Please design the body of a four-egg poacher pan, 50,000 a year. Datum: the hob plane, on the pan's axis.

- A magnetic steel disc, 150 mm across and 0.6 mm thick, is set into the underside, flush with the hob. It has 127 holes in rings 11.5 mm apart, 7 mm wide and 7.8 mm at the bottom.
- The handle's bracket, 27 mm high, needs upright wall centred 40.5 mm up. Its two 5 mm rivets sit at that height, 11.5° to each side.
- A tray rests on top by its 216 mm flange; its wall is 201 mm across. Cups hang 30.6 mm below the flange's underside and must clear 250 mL of water by 10 mm.
- The mouth is 200 to 203 mm, for standard lids.

The handle is pressed down with 100 N, 212 mm out. People also fry in the pan: nonstick inside, no PTFE. Limit: 0.5 kg without the disc.

Low mass and even heat point to aluminium: 3003 sheet, 2.5 mm thick. About 641 cm² of it weighs 0.44 kg. It is deep drawn in two steps, trimmed and pierced with 5.2 mm rivet holes.

The bracket sets the profile. A 26 mm outside heel radius lets the upright wall start 26.4 mm up, just under the bracket's lower edge at 27 mm. The wall runs straight to 54 mm, the bracket's top; the lip's bend and thickness bring the height to 59 mm. The cups then hang 28.4 mm up, 16 mm above 250 mL of water.

The mouth is 202 mm, 0.5 mm a side round the tray, and the lip turns out to 216 mm to carry the flange.

The bare pan is struck onto the disc. Floor metal fills the widening holes, which lock it, and a narrow border closes round the disc's edge. Only then is it anodised, with the disc masked from the acid, and its inside sprayed with ceramic nonstick.

The part in FreeCAD (millimetres):

```python
"""Pan."""

import math

import FreeCAD as App
import Part
from FreeCAD import Vector

DISC_D, DISC_T, DISC_SINK, DISC_BORDER = 150, 0.6, 0.25, 1
PERF_D, PERF_SINK_D = 7, 7.8
PERF_PITCH, PERF_RINGS = 11.5, 6
MOUTH_D, LIP_D, PAN_H, PAN_T = 202, 216, 59, 2.5
HEEL_R, LIP_BEND = 26, 2.5
WALL_R = MOUTH_D / 2 + PAN_T
FLOOR_Z = DISC_T - DISC_SINK
BRACKET_T = 3
BRACKET_Z = 40.5
RIVET_HOLE = 5.2
RIVET_SPREAD = 11.5
RIVET_GRIP = PAN_T + BRACKET_T + 0.1


def perforations():
    points = [Vector(0, 0, 0)]
    for ring in range(1, PERF_RINGS + 1):
        for i in range(6 * ring):
            angle = 2 * math.pi * i / (6 * ring)
            points.append(Vector(ring * PERF_PITCH * math.cos(angle), ring * PERF_PITCH * math.sin(angle), 0))
    return points


def make_induction_disc():
    sink_depth = (PERF_SINK_D - PERF_D) / 2
    sink = Part.makeCone(PERF_SINK_D / 2, PERF_D / 2, sink_depth)
    bore = Part.makeCylinder(PERF_D / 2, 2 * DISC_T - sink_depth, Vector(0, 0, sink_depth))
    hole = sink.fuse(bore)
    return Part.makeCylinder(DISC_D / 2, DISC_T).cut([hole.translated(p) for p in perforations()])


def quarter_arc(start, centre, end):
    middle = centre + (start + end - centre * 2) * math.sqrt(0.5)
    return Part.Arc(start, middle, end).toShape()


def drawn_pan():
    heel = Vector(WALL_R - HEEL_R, 0, FLOOR_Z + HEEL_R)
    lip = Vector(WALL_R + LIP_BEND, 0, PAN_H - PAN_T - LIP_BEND)

    # outside, from the axis to the rim
    a = Vector(0, 0, FLOOR_Z)
    b = Vector(heel.x, 0, FLOOR_Z)
    c = Vector(WALL_R, 0, heel.z)
    d = Vector(WALL_R, 0, lip.z)
    e = Vector(lip.x, 0, PAN_H - PAN_T)
    f = Vector(LIP_D / 2, 0, PAN_H - PAN_T)
    # inside, from the rim back to the axis
    g = Vector(LIP_D / 2, 0, PAN_H)
    h = Vector(lip.x, 0, PAN_H)
    i = Vector(MOUTH_D / 2, 0, lip.z)
    j = Vector(MOUTH_D / 2, 0, heel.z)
    k = Vector(heel.x, 0, FLOOR_Z + PAN_T)
    l = Vector(0, 0, FLOOR_Z + PAN_T)

    profile = Part.Wire([
        Part.makeLine(a, b),
        quarter_arc(b, heel, c),
        Part.makeLine(c, d),
        quarter_arc(d, lip, e),
        Part.makeLine(e, f),
        Part.makeLine(f, g),
        Part.makeLine(g, h),
        quarter_arc(h, lip, i),
        Part.makeLine(i, j),
        quarter_arc(j, heel, k),
        Part.makeLine(k, l),
        Part.makeLine(l, a),
    ])
    pan = Part.Face(profile).revolve(Vector(0, 0, 0), Vector(0, 0, 1), 360)

    rivet = Part.makeCylinder(
        RIVET_HOLE / 2,
        3 * RIVET_GRIP,
        Vector(WALL_R + BRACKET_T - 1.5 * RIVET_GRIP, 0, BRACKET_Z),
        Vector(1, 0, 0),
    )
    for side in (-1, 1):
        pan = pan.cut(rivet.rotated(Vector(0, 0, 0), Vector(0, 0, 1), side * RIVET_SPREAD))
    return pan


shell, disc = drawn_pan(), make_induction_disc()
border = Part.makeCone(DISC_D / 2 + DISC_BORDER, DISC_D / 2 + 2 * DISC_BORDER, FLOOR_Z)

result = shell.fuse(border).cut(disc)
Part.show(result)
```
